The spindle of our dividing head needs a ring that shows its angle in whole degrees. The same ring has to drive the index disc behind it.

Measure from the spindle's shoulder, going back. The ring sits against that shoulder on a 60.02 mm journal with an 8 mm key, and the bearing nut clamps it there. The index disc's front face is 27 mm back. Its rim is 136 mm in diameter and 10 mm thick, with three M6 threads and three 5 mm dowel holes, alternating every 60 degrees on a 59 mm radius. The disc has no key of its own, and may have to pass on 60 Nm. A fixed pointer ends 37.5 mm back, with its face at radius 72 mm.

Coolant and chips reach it, and the scale must stay readable. 400 a year.

One ring does three jobs: spacer, drive and scale. I turn it from C45, which takes a keyway and clamping without trouble, and give it a satin chrome finish so the lines read under coolant.

The body is 27 mm thick, to fill the space from shoulder to disc, with a 60.04 mm bore. From its edge a thin skirt runs back 10 mm over the disc, with 0.2 mm of radial gap. It brings the scale to within 0.5 mm of the pointer. At 142 mm outside diameter, the scale lies 1 mm below the pointer's face.

Torque goes from the key through the ring to the dowels: 60 / 0.059 / 3 = 340 N each. The screws only clamp, in 6.6 mm holes with sunk heads. Dowel holes are reamed through ring and disc as a pair.

The 360 lines are 5 mm long, with 7 mm at each five and 10 mm at each ten. Lines alone don't show which angle the ring stands at, as all 36 tens look alike. So the figures 0 to 350 are engraved at the tens, 3 mm high and 0.3 mm deep, 1 mm in front of the 10 mm lines. They stand upright to the operator at the crank. The 0 is in line with the keyway, and the figures run clockwise seen from the chuck, so the reading rises as the crank turns clockwise.

The part in CadQuery (millimetres):

```python
"""Dial. The spindle's shoulder is at z = 131, and z falls going back."""

from math import cos, radians, sin
import cadquery as cq

KEYS = {5: (5, 3, 2.3), 6: (6, 3.5, 2.8), 8: (7, 4, 3.3)}  # DIN 6885, by width: height, depth in shaft, depth in hub
SLIP = 0.02  # play of a located fit
TIGHT = 0.02


def polar(r, angle):
    return r * cos(radians(angle)), r * sin(radians(angle))


DIAL_BACK = 94
DISC_FRONT = 104
DIAL_FRONT = 131
JOURNAL = 60 + TIGHT
DIAL_KEY = (60, 8)  # shaft, width
DIAL_D, DISC_D, DIAL_SCREW_R, DIAL_SCREW_ANGLE = 142, 136, 59, 45
DIAL_TICK_R, DIAL_TICKS = 0.25, [(k, 5 + 2 * (k % 5 == 0) + 3 * (k % 10 == 0)) for k in range(360)]
FIGURE_BACK, FIGURE_DEPTH, DIGIT_PITCH = DIAL_BACK + 11, 0.3, 2.5  # the figures start 1 mm in front of the longest lines
STROKES = {  # x, y, width and height of each straight stroke, in a digit 1.8 wide and 3 high
    "a": (0, 1.1, 1.8, 0.4),
    "b": (1.4, -0.2, 0.4, 1.7),
    "c": (1.4, -1.5, 0.4, 1.7),
    "d": (0, -1.5, 1.8, 0.4),
    "e": (0, -1.5, 0.4, 1.7),
    "f": (0, -0.2, 0.4, 1.7),
    "g": (0, -0.2, 1.8, 0.4),
}
DIGITS = ["abcdef", "bc", "abdeg", "abcdg", "bcfg", "acdfg", "acdefg", "abc", "abcdefg", "abcdfg"]  # strokes of 0 to 9

# Turned section (radius, z), chamfers included
outer_r = DIAL_D / 2
recess_r = (DISC_D + 0.4) / 2
bore_r = (JOURNAL + SLIP) / 2
section = [
    (outer_r - 0.4, DIAL_BACK),
    (outer_r, DIAL_BACK + 0.4),
    (outer_r, DIAL_FRONT - 0.4),
    (outer_r - 0.4, DIAL_FRONT),
    (bore_r + 1, DIAL_FRONT),
    (bore_r, DIAL_FRONT - 1),
    (bore_r, DISC_FRONT + 1),
    (bore_r + 1, DISC_FRONT),
    (recess_r, DISC_FRONT),
    (recess_r, DIAL_BACK + 0.5),
    (recess_r + 0.5, DIAL_BACK),
]
dial = cq.Workplane("XZ").polyline(section).close().revolve(360, (0, 0, 0), (0, 1, 0))

# Keyway on the +x side
shaft, key_width = DIAL_KEY
dial = dial.cut(
    cq.Workplane("XY").box(shaft / 2 + KEYS[key_width][2], key_width, 1000, centered=(False, True, True))
)

# Counterbored screw holes, with reamed pin holes between them
dial = (
    dial.faces(">Z").workplane(origin=(0, 0, 0))
    .polarArray(DIAL_SCREW_R, DIAL_SCREW_ANGLE, 360, 3)
    .cboreHole(6.6, 12, 6.5)
    .faces(">Z").workplane(origin=(0, 0, 0))
    .polarArray(DIAL_SCREW_R, DIAL_SCREW_ANGLE + 60, 360, 3)
    .hole(5)
)

# Round-bottomed scale lines, one cut for each length
for length in (5, 7, 10):
    places = [polar(DIAL_D / 2 + DIAL_TICK_R / 3, angle) for angle, tick in DIAL_TICKS if tick == length]
    lines = (
        cq.Workplane("XY", origin=(0, 0, DIAL_BACK))
        .pushPoints(places)
        .circle(DIAL_TICK_R)
        .extrude(length)
    )
    dial = dial.cut(lines, clean=False)

# Figures at the tens: they read along the axis, and rise clockwise seen from the front
digits = []
for strokes in DIGITS:
    first, *others = [
        cq.Solid.makeBox(w, h, 2 * FIGURE_DEPTH, cq.Vector(x, y, -FIGURE_DEPTH))
        for x, y, w, h in (STROKES[name] for name in strokes)
    ]
    digits.append(first.fuse(*others).clean())
figures = []
for angle in range(0, 360, 10):
    x, y = polar(DIAL_D / 2, -angle)
    for k, digit in enumerate(str(angle)):
        face = cq.Plane(origin=(x, y, FIGURE_BACK + k * DIGIT_PITCH), xDir=(0, 0, 1), normal=(x, y, 0))
        figures.append(digits[int(digit)].moved(cq.Location(face)))
dial = dial.cut(cq.Compound.makeCompound(figures), clean=False)

result = dial
```
